Inside a direct-drive motor, a magnet ring has to be carried on a steel shaft. Design the hub between them.

Datum: the outer face of the shaft's bearing, z away from it. The bearing's inner ring is 24.4 mm across, and the outer ring starts at 24.9. The shaft is 16 mm up to z = 39, with a 5 mm key from z = 12 to 32 that stands 2 mm out of the shaft. The magnet ring has a 51 mm bore, is 61.8 mm outside and must sit from z = 13 to 40. It is bonded on.

The motor case's floor is at z = 8 outside a 34 mm opening. At z = 40 an encoder ring is screwed against the hub and clamps it to the bearing.

Peak torque is 3 N m at 135 rpm. The motor is sealed. Yearly number: 300.

Torque is small here; what counts is that the magnets run true. Bore and magnet seat are therefore turned in one chucking. 6061-T6 keeps the rotor light and cuts fast.

The seat is 50.97 mm, which leaves 0.015 mm a side for adhesive. A 56 mm collar from z = 10 to 13 stops the magnet ring at its place. It stays inside the ring's own diameter and 2 mm above the case floor.

A 23 mm nose reaches down to the bearing and touches only the inner ring. The hub ends at z = 40, 1 mm past the shaft's step, so the encoder ring clamps the hub and not the shaft.

The keyway is broached right through. At 3 N m the key pushes with 375 N on about 30 mm², or 12.5 MPa. At the keyway's corners the nose is only 0.9 mm thick; it is pressed endwise there and carries no key force, as the key starts above it.

The part in CadQuery (millimetres):

```python
"""Rotor hub. The bearing's outer face, z = 0 in the brief, lies at z = JOURNAL_END = 58 here."""

import cadquery as cq

SLIP, LEAD_IN = 0.03, 0.5  # taken off a shaft that slips in; chamfer of bores and shaft ends
BEARING_W = 12
BEARING_V = (18, 46)
JOURNAL_END = BEARING_V[1] + BEARING_W
HUB_BORE = 16
HUB_END = 98
KEY_W = 5
KEYWAY = HUB_BORE / 2 + 2.3
STATOR_V = 73
ROTOR_BORE = 51


def turned(outside, inside):
    """A piece revolved about z from its outside and inside lines (radius, z), both with z rising."""
    return cq.Workplane("XZ").polyline(outside + inside[::-1]).close().revolve(360, (0, 0), (0, 1))


def steps(start, *lengths):
    """A turned line from diameters and the z at which each ends."""
    line = []
    for d, end in lengths:
        line += [(d / 2, start), (d / 2, end)]
        start = end
    return line


def eased(line, by=LEAD_IN):
    """That line with a chamfer at both ends; by is negative in a bore."""
    (r0, z0), (r1, z1) = line[0], line[-1]
    return [(r0 - by, z0), (r0, z0 + abs(by)), *line[1:-1], (r1, z1 - abs(by)), (r1 - by, z1)]


HUB = eased(steps(JOURNAL_END, (23, STATOR_V - 5), (56, STATOR_V - 2), (ROTOR_BORE - SLIP, HUB_END)))
HUB_INSIDE = eased(steps(JOURNAL_END, (HUB_BORE, HUB_END)), -LEAD_IN)

keyway = cq.Workplane("XY", origin=(0, 0, JOURNAL_END)).box(
    KEYWAY, KEY_W, HUB_END - JOURNAL_END, centered=(False, True, False)
)
hub = turned(HUB, HUB_INSIDE).cut(keyway)

result = hub
```
